The knee of a walking exoskeleton is bent by a screw drive behind the leg. A pair of these parts, one on each side of the shank's bar, gives the drive something to pull on.

From the knee axis, with x forward and y up the straight leg:
- The bar is 7075, 12 thick and 32 wide, and may be drilled.
- Between y = -46 and y = -114 its sides are free; other parts lie above and below.
- The drive's rod end, 12 wide over its ball, sits between the pair on an 8 mm fitted screw at (-30, -73).

The drive pushes and pulls with up to 2.0 kN, shared by the pair, and reverses at every step, so no play may develop. Each machine has two knees: 40 parts a year.

The bar is as thick as the rod end's ball is wide, so two flat plates on its sides leave exactly the right gap. I make them 8 thick in 7075, milled from 12 plate, and both sides are alike.

The foot lies on the bar from y = -55 in front, and -61 at the back, down to -110. From there the plate narrows to an eye of radius 9 round the 8 mm hole.

Two M6 bolts on the middle line hold the plates on. With clearance holes of 6.6 they would let the lever shift at each reversal, so two 5 mm dowels carry the load. They sit at opposite corners, 41 mm apart, which keeps their share low: at most some 1.3 kN in each plate, or 33 MPa on 5 × 8 mm. Their holes are 5.03, so that the plate slides on over dowels that are tight in the bar.

The upper dowel sets the foot's top, `LEVER_TOP`. At -63 only 1.0 mm of metal would be left above the dowel's hole, and the dowel presses that way whenever the drive pushes with the knee bent less than some 70°. At -55 nearly 5 mm is left, and the foot still lies on the free part of the bar.

CAD program (CadQuery, mm):

```python
"""Knee lever."""

import math
import cadquery as cq

BAR_W = 32
CHEEK_T = 8
BOLT_HOLE = 6.6
DOWEL_D = 5
DOWEL_PLAY = 0.03  # a plate that slides onto two dowels is reamed this much over size
EYE_D = 8
LEVER_R = 9
KNEE_LEVER = (-30, -73)
LEVER_BOLTS, LEVER_TOP, LEVER_BOTTOM = [(0, -74), (0, -100)], -55, -110
LEVER_DOWELS = [(-9, -67), (9, -104)]


def polar(r, angle, centre=(0, 0)):
    return centre[0] + r * math.cos(math.radians(angle)), centre[1] + r * math.sin(math.radians(angle))


def runs(circles):
    """The straight runs of a line led anticlockwise round circles (x, y, r)."""
    out = []
    for (x0, y0, r0), (x1, y1, r1) in zip(circles, circles[1:]):
        heading = math.degrees(math.atan2(y1 - y0, x1 - x0) - math.asin((r1 - r0) / math.hypot(x1 - x0, y1 - y0)))
        out.append((polar(r0, heading - 90, (x0, y0)), polar(r1, heading - 90, (x1, y1)), heading))
    return out


def enclosed(plane, *circles):
    """The closed outline led anticlockwise round circles."""
    straights = runs(circles + circles[:1])
    outline = plane.moveTo(*straights[0][0])
    for k, (_, end, heading) in enumerate(straights):
        x, y, r = circles[(k + 1) % len(circles)]
        onward, _, after = straights[(k + 1) % len(straights)]
        middle = polar(r, heading - 90 + (after - heading) % 360 / 2, (x, y))
        outline = outline.lineTo(*end).threePointArc(middle, onward)
    return outline.close()


x = BAR_W / 2 - 3
lever = (
    enclosed(
        cq.Workplane("XY", origin=(0, 0, -CHEEK_T / 2)),
        (x, LEVER_BOTTOM + 3, 3),
        (x, LEVER_TOP - 3, 3),
        (*KNEE_LEVER, LEVER_R),
        (-x, LEVER_BOTTOM + 3, 3),
    )
    .pushPoints(LEVER_BOLTS)
    .circle(BOLT_HOLE / 2)
    .pushPoints(LEVER_DOWELS)
    .circle((DOWEL_D + DOWEL_PLAY) / 2)
    .pushPoints([KNEE_LEVER])
    .circle(EYE_D / 2)
    .extrude(CHEEK_T)
)

result = lever
```
